Each side of a welding robot's forearm has a belt drive that needs closing against fume, dust and spatter. One design should serve both sides: 3,000 pieces a year.

Measure x from the wrist axis, negative toward the elbow, and heights from the forearm's flat side face.
- Side face: from x = −345 to a round end at x = 46; 84 mm tall at the rear, 100 mm at x = −294, about 90 mm at the front.
- Belt pocket in it: x = −324 to −46, 65 mm tall.
- Round openings in it, on the wrist axis: 79.6 mm on the side with the shorter belt, filled flush by a reducer's 79 mm flange; 72 mm on the other.
- Pulleys, 32 mm across, reach 14 mm above the face. One is on the wrist axis; the other is at x = −186 on one side and −271.5 on the other.
- M4 threads, in pairs above and below: x = −284 (±43), −208 (±42.5), −132 (±41.5), −56 (±40).

The forearm enters fixtures, so stay within 25 mm of the face. Expect knocks.

Both belts lie on the forearm's centre line, so a cover that is symmetrical about it fits either side when turned over. That doubles the number made, and 3,000 a year pay for a die-casting tool. A380 also stands knocks and hot spatter better than a plastic shell would.

The pulleys reach 14 mm. I make the raised part 18 mm high with a 3 mm wall, so 15 mm remain inside. One millimetre of air is little, but every millimetre here widens the forearm twice.

The raised part runs from x = −336 to 33.5, long enough for both pulley distances, and is 67 to 72 mm tall, following the pocket.

Round it lies a 4 mm flange, 0.4 mm inside the edge of the side face, with eight 4.5 mm holes. It gives a broad flat seat for liquid gasket. Round the wider wrist opening, 5 mm of that seat still lies on the forearm itself. All walls have 2° of draft and the outer edges are round, so the piece leaves the die cleanly. The corner where the raised part meets the flange has a 1.5 mm radius all round, as a sharp one would wear the die and let knocks start a crack. The nearest screws' button heads, 7.6 mm across, clear that radius by 0.8 mm.

The part in FreeCAD (millimetres):

```python
"""Belt cover."""

import math
import FreeCAD as App
import Part
from FreeCAD import Vector

RIGHT = Vector(0, -1, 0)


def mirrored(half):
    """An outline from its half on the positive side of the second coordinate."""
    return [*half, *((c[0], -c[1], *c[2:]) for c in half[::-1] if c[1])]


def inset(corners, by):
    """The outline moved inward all round; rounded corners keep their centres where they can."""
    points = [Vector(c[0], c[1], 0) for c in corners]
    turn = math.copysign(1, sum(p.cross(q).z for p, q in zip(points, points[1:] + points[:1])))
    moved = []
    for k, corner in enumerate(corners):
        come = (points[k] - points[k - 1]).normalize()
        go = (points[(k + 1) % len(points)] - points[k]).normalize()
        p = points[k] + Vector(0, 0, turn).cross(come + go) * (by / (1 + come.dot(go)))
        r = corner[2] if len(corner) > 2 else 0
        moved.append((p.x, p.y, r and max(r - by * math.copysign(1, turn * come.cross(go).z), min(r, 3))))
    return moved


def outline(level, corners):
    """A wire at y = level through corners (x, z), or (x, z, radius) where the corner is rounded."""
    points, ends = [Vector(c[0], level, c[1]) for c in corners], []
    for k, corner in enumerate(corners):
        p, r = points[k], corner[2] if len(corner) > 2 else 0
        if not r:
            ends.append((p,))
            continue
        back = (points[k - 1] - p).normalize()
        on = (points[(k + 1) % len(points)] - p).normalize()
        half = math.acos(max(-1, back.dot(on))) / 2
        middle = (back + on).normalize()
        ends.append((p + back * (r / math.tan(half)), p + middle * (r / math.sin(half) - r), p + on * (r / math.tan(half))))
    edges = []
    for here, ahead in zip(ends, ends[1:] + ends[:1]):
        if len(here) == 3:
            edges.append(Part.Arc(*here).toShape())
        if (ahead[0] - here[-1]).Length > 1e-4:
            edges.append(Part.LineSegment(here[-1], ahead[0]).toShape())
    return Part.Wire(edges)


def lump(corners, depth, edge, draft):
    """A drafted block that stands on its outline at y = 0 and rises toward -y, with its far edge rounded."""
    far = inset(corners, depth * math.tan(math.radians(draft)))
    block = Part.makeLoft([outline(0, corners), outline(-depth, far)], True, True)
    roof = min(block.Faces, key=lambda f: f.CenterOfMass.y)
    return block.makeFillet(edge, roof.Edges)


CLEARANCE = {3: 3.4, 4: 4.5, 5: 5.5, 6: 6.6, 8: 9, 10: 11, 12: 13.5}  # ISO 273 medium

COVER_T = 3  # wall
CHEEK_R = 46
CHEEK = [(-345, 42, 6), (-312, 42, 8), (-294, 50, 20), (CHEEK_R, 45, 44.5)]  # upper half
SIDE_COVER_FLANGE, SIDE_COVER_HIGH = 4, 18
SIDE_COVER_ROOT = 1.5  # radius where the raised part meets the flange
BELT_COVER = [(-336, 36, 14), (33.5, 33.5, 33)]  # the raised part, upper half
CHEEK_SCREWS = [(x, side * z) for x, z in ((-284, 43), (-208, 42.5), (-132, 41.5), (-56, 40)) for side in (1, -1)]
BELT_COVER_RIM = inset(mirrored(CHEEK), 0.4)


def belt_cover():
    """The cover. It stands on the forearm's side face (the cheek), here y = 0, and rises toward -y; x = 0 is the wrist axis."""
    inside = lump(inset(mirrored(BELT_COVER), COVER_T), SIDE_COVER_HIGH - COVER_T, 8, 2)
    cover = lump(BELT_COVER_RIM, SIDE_COVER_FLANGE, 1.2, 2)
    cover = cover.fuse(lump(mirrored(BELT_COVER), SIDE_COVER_HIGH, 11, 2)).removeSplitter()
    flange_top = [f for f in cover.Faces if abs(f.CenterOfMass.y + SIDE_COVER_FLANGE) < 0.01][0]  # between the roof and the seat
    root = [e for w in flange_top.Wires if not w.isSame(flange_top.OuterWire) for e in w.Edges]
    cover = cover.makeFillet(SIDE_COVER_ROOT, root)
    cover = cover.cut(inside)
    holes = [Part.makeCylinder(CLEARANCE[4] / 2, SIDE_COVER_FLANGE, Vector(x, 0, z), RIGHT) for x, z in CHEEK_SCREWS]
    return cover.cut(Part.makeCompound(holes))


result = belt_cover()
Part.show(result)
```
